An M5 × 0.8 right-hand steel stud has to screw in and out of a printed plastic sleeve, 10.2 mm outside, on a hand exoskeleton. Design the piece that carries its thread in the sleeve: four per device, 160 a year.

Datum: the sleeve's mouth. The seat is 7 mm in diameter and 17 mm deep. Behind it a 5.5 mm bore gives the stud room to run on. The stud's engagement varies with the setting but never falls below 9 mm.

The stud brings 50 N along its axis and 1.16 N·m of bending, always in the same plane. The plastic should see as little of that as possible. The thread must not turn by itself as the hand moves, yet a spanner must still turn it; nylon pellets of 2 × 1.5 mm are in stock for this. The device is worn all day, so grams matter.

Bending decides the length. Over 16 mm the moment becomes a couple of about 1,160 / 10.7 = 108 N on the plastic, and the bush still lies 1 mm below the sleeve's mouth.

It is set in epoxy, so its 6.9 mm diameter leaves 0.1 mm for the glue. The 50 N pull is only 0.14 MPa over the seat. The inner 6 mm are turned down to 6.7 mm and knurled; the raised crests come back to 6.9 mm at most and key into the epoxy without using up its gap.

Aluminium 7075-T6 is light, strong enough for a wall of 0.85 to 0.95 mm, and turns and taps quickly from bar. The thread goes right through, because the stud runs on behind it.

A 1.9 mm cross hole, 3.5 mm from the outer end, holds a nylon pellet that presses on the stud. It lies square to the plane of bending, where the wall is least stressed.

The model, in CadQuery:

```python
"""Insert. Tapped M5 right-hand.

Origin on the axis at the outer end, 1 mm below the sleeve's mouth; the bush runs into the sleeve along -Z.
"""

import cadquery as cq

SEAT_D, BOND_PLAY = 7, 0.1
INSERT_D = SEAT_D - BOND_PLAY
KNURL, KNURL_L = 0.1, 6  # a knurl on the inner end is pressed in so deep; that end is turned down by as much as the crests rise
KNURL_D = INSERT_D - 2 * KNURL
INSERT_L = 16
INSERT_LEAD = 0.3
PELLET_D, PELLET_AT = 2, 3.5  # a nylon pellet in each insert's wall locks the stud, as in a self-locking nut
PELLET_TIGHT = 0.1  # its hole is drilled so much smaller
PELLET_HOLE = PELLET_D - PELLET_TIGHT
THREAD_D = 5

bush = (
    cq.Workplane("XZ")
    .polyline([
        (0, 0),
        (INSERT_D / 2, 0),
        (INSERT_D / 2, KNURL_L + INSERT_LEAD - INSERT_L),
        (KNURL_D / 2, KNURL_L - INSERT_L),
        (KNURL_D / 2, INSERT_LEAD - INSERT_L),
        (KNURL_D / 2 - INSERT_LEAD, -INSERT_L),
        (0, -INSERT_L),
    ])
    .close()
    .revolve(360, (0, 0), (0, 1))
    .faces(">Z").workplane()
    .hole(THREAD_D)
)
pellet_hole = cq.Workplane("XZ").center(0, -PELLET_AT).circle(PELLET_HOLE / 2).extrude(-INSERT_D)

result = bush.cut(pellet_hole)
```
